- Cools the foreline riser of a diffusion pump, so that oil vapour condenses before it reaches the backing pump.
- Riser: upright steel tube, 90 outside. Datum: its axis and foot; 0° faces the pump, angles anticlockwise from above.
- Supply tube: ends 38 towards the pump and 51.15 to the 90° side, at height 7.1. It points away from the pump and joins by a sleeve of 12.2 bore.
- Outlet: enters a water socket from above, ending at radius 72, 0°, height 238.
- Obstacles at 0°: a side arm, 62 across, centred at height 47; the socket's stem, 26 across, at 232.
- The flange above starts at height 343.
- Water at up to 4 bar. This branch should take about 40% of the flow, which calls for a bore of 8.
- The bender needs 19.5 of straight tube to grip between small turns.
- Yearly need: 150.

The sleeve and the flow share settle the tube: 12 outside with a 2 wall, which gives the bore of 8. Soft copper bends at a radius of 24, two diameters, and solders well to the steel.

The coil makes about ten and a half turns at a radius of 51.15, with 0.15 left for solder. Two obstacles break up its lay. The tube passes under the arm, climbs round the back and returns above it, with 1 to 2 clear on each side. Close turns follow at a pitch of about 20. Then one steep turn lifts the tube past the socket's stem, and it clears the stem by about 4.

At most changes of pitch the tube leaves the wall in a short knee with two straights, so that the bender can take a new grip. Where the pitch changes most, the tube turns up or down by 12 to 20 degrees. Within 3 of tube that would take a radius of only 9 to 14, which is too sharp, so each of these bends is spread over 10 of tube, at a radius of 24 or more. They are made by hand after the knees, as they take 5 from the straights that the bender grips. The tail runs off on a tangent and turns down into the socket.

The model, in CadQuery:

```python
"""Riser coil, about the riser's axis, with +X towards the pump. Heights count from 204 below the riser's foot."""

from math import acos, atan, ceil, cos, degrees, radians, sin, sqrt, tan
import cadquery as cq


def polar(radius, angle, z=0):
    return cq.Vector(radius * cos(radians(angle)), radius * sin(radians(angle)), z)


FORE_X = -598
INLET = dict(bore=457.2)
SHELL_R = INLET["bore"] / 2 - 0.2
ARM_Z = 251
ARM_ROOT_R = 61.5
ARM_TIP_R = 30.5
RISER_R = 45
ARM_TAPER = (ARM_ROOT_R - ARM_TIP_R) / (-SHELL_R - FORE_X - RISER_R)
BRANCH = BRANCH_D, BRANCH_T, BRANCH_R = 12, 2, 24
GRIP = 19.5
SOLDER_GAP = 0.15
TEE_AT = 27
TEE_GAP = 6
OUTLET_Z = 436
RISER_COIL_R = RISER_R + BRANCH_D / 2 + SOLDER_GAP
RISER_COIL_END = 360 - degrees(acos(RISER_COIL_R / (RISER_R + TEE_AT)))
ARM_COIL_END_X = -520


def arm_radius(x):
    return ARM_ROOT_R + (x + SHELL_R) * ARM_TAPER


def arm_coil_radius(x):
    return arm_radius(x) + BRANCH_D / 2 + SOLDER_GAP + 0.1


RISER_JOINT = cq.Vector(38, RISER_COIL_R, ARM_Z - arm_coil_radius(ARM_COIL_END_X))
RISER_LAY = [(0, 90, RISER_JOINT.z), (0, 245, 225), (0, 338, 212), (2, 0, 290), (8, 60, 410), (9, 60, 464), (10, RISER_COIL_END, 504)]


def wraps_of(lay, radius):
    """Stretches of one radius and pitch, each as [radius, from degrees, from place, to degrees, to place]."""
    return [[radius, 360 * n + a, z0, 360 * m + b, z1] for (n, a, z0), (m, b, z1) in zip(lay, lay[1:])]


RISER_WRAPS = wraps_of(RISER_LAY, RISER_COIL_R)
for _a, _b in zip(RISER_WRAPS[1:], RISER_WRAPS[2:]):
    _half = degrees(atan(GRIP / (_b[0] - BRANCH_R)))
    _a[3] -= _half
    _b[1] += _half


def before(wrap, length):
    return polar(*wrap[:3]) - polar(length, wrap[1] + 90)


def beyond(wrap, length):
    return polar(wrap[0], *wrap[3:]) + polar(length, wrap[3] + 90)


RISER_COIL = (BRANCH, [RISER_JOINT], RISER_WRAPS, [cq.Vector(RISER_R + TEE_AT, 0, z) for z in (RISER_LAY[-1][2], OUTLET_Z + TEE_GAP)])


def bent(corners, radius):
    """Straights through the corners, with a bend at each inner corner."""
    edges, start = [], corners[0]
    for a, b, c in zip(corners, corners[1:], corners[2:]):
        u, v = (b - a).normalized(), (c - b).normalized()
        reach = radius * tan(u.getAngle(v) / 2)
        p, q = b - u * reach, b + v * reach
        edges += [cq.Edge.makeLine(start, p), cq.Edge.makeTangentArc(p, u, q)]
        start = q
    return edges + [cq.Edge.makeLine(start, corners[-1])]


def two_arcs(p, s, q, t):
    """Two tangent arcs that leave p along s and reach q along t."""
    chord = q - p
    along = chord.dot(s + t)
    reach = chord.dot(chord) / (along + sqrt(along**2 + 2 * (1 - s.dot(t)) * chord.dot(chord)))
    a, b = p + s * reach, q - t * reach
    middle = (a + b) * 0.5
    return [cq.Edge.makeTangentArc(p, s, middle), cq.Edge.makeTangentArc(middle, b - a, q)]


def coil_runs(lead, wraps, tail, short=0):
    """The straights and bends before, between and after the wraps, as corners; they stop so much short of each wrap."""
    starts, ends = [before(wrap, short) for wrap in wraps], [beyond(wrap, short) for wrap in wraps]
    knees = [[p, p + polar((q - p).dot(polar(1, b[1])) / sin(radians(b[1] - a[3])), a[3] + 90), q] if b[1] > a[3] else []
             for a, b, p, q in zip(wraps, wraps[1:], ends, starts[1:])]
    return [[*lead, starts[0]], *knees, [ends[-1], *tail]]


def wrap_path(radius, a0, z0, a1, z1, ease):
    """A helix in arcs, begun so much late and ended so much early."""
    slope, steps = (z1 - z0) / (a1 - a0), ceil(max((a1 - a0) / 120, abs(z1 - z0) / 16))
    first, last = a0 + degrees(ease / radius), a1 - degrees(ease / radius)
    angles = [first + (last - first) * i / steps for i in range(steps + 1)]
    stations = [(polar(radius, a, z0 + slope * (a - a0)), polar(radians(radius), a + 90, slope).normalized()) for a in angles]
    return [arc for a, b in zip(stations, stations[1:]) for arc in two_arcs(*a, *b)]


def coil_path(radius, lead, wraps, tail, ease=5):
    """The centre line of a coil, eased where its pitch changes, over so much on each side that these bends too keep a radius of 24."""
    runs = coil_runs(lead, wraps, tail, ease)
    parts = [bent(runs[0], radius)]
    for wrap, run in zip(wraps, runs[1:]):
        parts.append(wrap_path(*wrap, ease))
        if run:
            parts.append(bent(run, radius))
    edges = list(parts[0])
    for part in parts[1:]:
        a, b = edges[-1], part[0]
        edges += two_arcs(a.endPoint(), a.tangentAt(1), b.startPoint(), b.tangentAt(0)) + part
    return cq.Wire.assembleEdges(edges)


def water_tube(path, start, along, d, wall):
    return (
        cq.Workplane(cq.Plane(origin=start, normal=along))
        .circle(d / 2)
        .circle(d / 2 - wall)
        .sweep(path, transition="transformed")
    )


def coil(tube, lead, wraps, tail):
    d, wall, radius = tube
    path = coil_path(radius, lead, wraps, tail)
    return water_tube(path, lead[0], before(wraps[0], 0) - lead[0], d, wall)


result = coil(*RISER_COIL)
```
